- A level ledge round the back and sides of a driverless truck. It carries two floor scanners and, on an upright rim at its outer edge, a contact strip.
- Datum: truck centre line and steering axis, forward positive.
- The body it is welded to has sides 390 out from 92 forward to its front at 412. Its rear face is at -185, and the rear corners, 375 out, are rounded to 160 radius.
- Scanners: 60 x 60 mm, centred 361 out at -163 and turned 45°. Each has two M4 screws 76 apart and a 5 mm lead that drops from its middle. Their feet stand 85 above the floor.
- The strip must guard the sides as far forward as 480. Its middle is 60 above the floor.
- The truck can push an obstacle with 2.3 kN before it stops.
- 300 a year, indoors.

Scanners and strip need one flat, stiff ledge, so the tray is a single U-shaped blank, laser-cut from 5 mm S235 and welded along the body.

The ledge is 40 mm wide along the sides and 43 at the rear. At the corners the scanners need more. The outer corner therefore has a radius of 135 against the body's 160, which opens the ledge to about 73 mm, enough for a 60 mm scanner set at 45°.

Each scanner gets two tapped M4 holes and a 16 mm hole for its lead. The side arms run on to 480, past the body's front, to back the strip there.

A 2.3 kN push acts 22.5 mm below the plate's middle. Spread over 200 mm of ledge, that bends it to about 61 MPa (2,260 x 22.5 / 833), well under yield.

CAD program (CadQuery, mm):

```python
"""Bumper tray. z = 0 is its underside, 80 mm above the floor."""

import math
import cadquery as cq


def tan(degrees):
    return math.tan(math.radians(degrees))


SIDES = (-1, 1)
BODY_HALF = 390
BODY_REAR = -185
SIDE_REAR = 92
CORNER_R, BODY_TAPER = 160, 3
TRAY_HALF = 430
TRAY_REAR = -228
TRAY_FRONT = 480
TRAY_R = 135
TRAY_T = 5
SCANNER_X, SCANNER_Y, SCANNER_SCREWS = 361, -163, 76
REAR_HALF = BODY_HALF - (SIDE_REAR - BODY_REAR) * tan(BODY_TAPER)

# each scanner is turned 45 degrees, so its screws lie on a diagonal
diagonal = SCANNER_SCREWS / 2 * math.sqrt(0.5)
screws = [(s * SCANNER_X + i * diagonal, SCANNER_Y + i * s * diagonal) for s in SIDES for i in SIDES]

body = (
    cq.Workplane("XY")
    .polyline([
        (-REAR_HALF, BODY_REAR), (REAR_HALF, BODY_REAR), (BODY_HALF, SIDE_REAR),
        (BODY_HALF, TRAY_FRONT), (-BODY_HALF, TRAY_FRONT), (-BODY_HALF, SIDE_REAR),
    ])
    .close()
    .extrude(TRAY_T)
    .edges("|Z and <Y").fillet(CORNER_R)
)

tray = (
    cq.Workplane("XY", origin=(0, TRAY_REAR, 0))
    .box(2 * TRAY_HALF, TRAY_FRONT - TRAY_REAR, TRAY_T, centered=(True, False, False))
    .edges("|Z and <Y").fillet(TRAY_R)
    .cut(body)
)

# inner corners of the two front ends
tray = (
    tray.edges("|Z and >Y")
    .edges(cq.selectors.BoxSelector((-BODY_HALF - 1, TRAY_FRONT - 1, -1), (BODY_HALF + 1, TRAY_FRONT + 1, TRAY_T + 1)))
    .fillet(10)
)

result = (
    tray.faces(">Z").workplane(origin=(0, 0, 0))
    .pushPoints(screws).hole(4)
    .pushPoints([(s * SCANNER_X, SCANNER_Y) for s in SIDES]).hole(16)
)
```
